A mower's cutting deck hangs beside its plastic chassis, and this part joins the deck's guides to the chassis floor from below. The datum is the axis of the height screw, with x toward the chassis. Two 12 mm guide rods, tapped M6, stand on the part at x 0, y ±45 mm. Between them the screw turns in a bush of 10 mm outside diameter, made slightly oversize for a press fit in an H7 hole. The floor has six screw bosses at x 49 and 77, y −42, 0 and 42; its edge is at x 37. When the deck's outer edge grounds, 95 N push up at x −163, which makes 19 N m at the floor's edge. The motor's housing passes at x −12, and the deck rises to 9 mm below the floor, screw heads included. It works in wet grass. 15,000 a year.

Only 9 mm of height is free, and 3.5 mm of that goes to screw heads. A flat steel plate fits; a ribbed plastic bracket would not. I blank it from 4 mm S355, 99 × 110 mm, and zinc-plate it against wet grass.

The weakest section is the line of the rods. There the moment is 95 × 163 = 15.5 N m, and the width left between the holes is 110 − 10 − 2 × 6.6 = 87 mm. The stress is 15,500 / (87 × 4² / 6) = 67 MPa on average. It is higher close to the rods, where the moment enters through the rods' small end faces, so I keep the stronger steel.

Thickness counts most for stiffness: a 2.5 mm plate would bend four times as far. The rods and the plastic floor add their own share to the deck's tilt.

The rods' holes are 6.6 mm for M6 screws, so the rods can find their own pitch before they are tightened. One compound die cuts outline and holes in one stroke. A punched hole in 4 mm steel widens toward one side, so the bush's hole is punched small and then reamed, to measure 10 H7 after plating.

The part in build123d (millimetres):

```python
"""Guide foot. It carries the mower's nose when the deck grounds: 19 N m at the edge of the chassis floor."""

import math
from build123d import *

GUIDE_Y = 45
FOOT_T = 4
FOOT_SCREWS = [(x, y) for x in (49, 77) for y in (-42, 0, 42)]  # from the height screw


def outline(corners, grow=0, plane=Plane.XY):
    """A closed wire through corners (u, v) or (u, v, radius), counter-clockwise, moved outward by grow."""
    edges, ends = [], []
    for k, corner in enumerate(corners):
        before, at, after = (Vector(*c[:2]) for c in (corners[k - 1], corner, corners[(k + 1) % len(corners)]))
        a, b = (at - before).normalized(), (after - at).normalized()
        turn = math.atan2(a.cross(b).Z, a.dot(b))
        out = Vector(a.Y + b.Y, -a.X - b.X).normalized()
        at += out * (grow / math.cos(turn / 2))
        r = max(corner[2] + grow * math.copysign(1, turn), 0.3) if len(corner) > 2 else 0
        back = r * math.tan(abs(turn) / 2)
        ends.append((at - a * back, at - out * math.copysign(r / math.cos(turn / 2) - r, turn) if r else None, at + b * back))
    for (start, middle, end), following in zip(ends, ends[1:] + ends[:1]):
        if middle is not None:
            edges.append(Edge.make_three_point_arc(*map(plane.from_local_coords, (start, middle, end))))
        if (following[0] - end).length > 1e-6:
            edges.append(Edge.make_line(plane.from_local_coords(end), plane.from_local_coords(following[0])))
    return Wire(edges)


def box_corners(x0, x1, y0, y1, r=0):
    return [(x, y, r) if r else (x, y) for x, y in ((x0, y0), (x1, y0), (x1, y1), (x0, y1))]


def prism(corners, z0, z1, draft=0, grow=0, plane=Plane.XY):
    """The outline at z0, carried to z1 and narrowing on the way by the draft angle."""
    face = Face(outline(corners, grow, plane.offset(z0)))
    if not draft:
        return Solid.extrude(face, plane.z_dir * (z1 - z0))
    return Solid.make_loft([face.outer_wire(), outline(corners, grow - abs(z1 - z0) * math.tan(math.radians(draft)), plane.offset(z1))], ruled=True)


def post(x, y, z0, z1, d, draft=0, plane=Plane.XY):
    """A round post or hole, d across at z0, that narrows toward z1 by the draft angle."""
    base = Plane(plane.from_local_coords((x, y, z0)), x_dir=plane.x_dir, z_dir=plane.z_dir * math.copysign(1, z1 - z0))
    if not draft:
        return Solid.make_cylinder(d / 2, abs(z1 - z0), base)
    return Solid.make_cone(d / 2, d / 2 - abs(z1 - z0) * math.tan(math.radians(draft)), abs(z1 - z0), base)


GUIDE_FOOT = box_corners(-11, 88, -GUIDE_Y - 10, GUIDE_Y + 10, 8)
GUIDE_HOLES = [(0, 0, 10), (0, -GUIDE_Y, 6.6), (0, GUIDE_Y, 6.6)]  # x, y, diameter; the rods find their own pitch before their screws are tightened
FOOT_HOLES = GUIDE_HOLES + [(x, y, 4.8) for x, y in FOOT_SCREWS]
corners = GUIDE_FOOT
holes = FOOT_HOLES
thick = FOOT_T

with BuildPart() as plate:
    add(prism(corners, 0, thick))
    add([post(x, y, 0, thick, d) for x, y, d in holes], mode=Mode.SUBTRACT)

result = plate.part
```
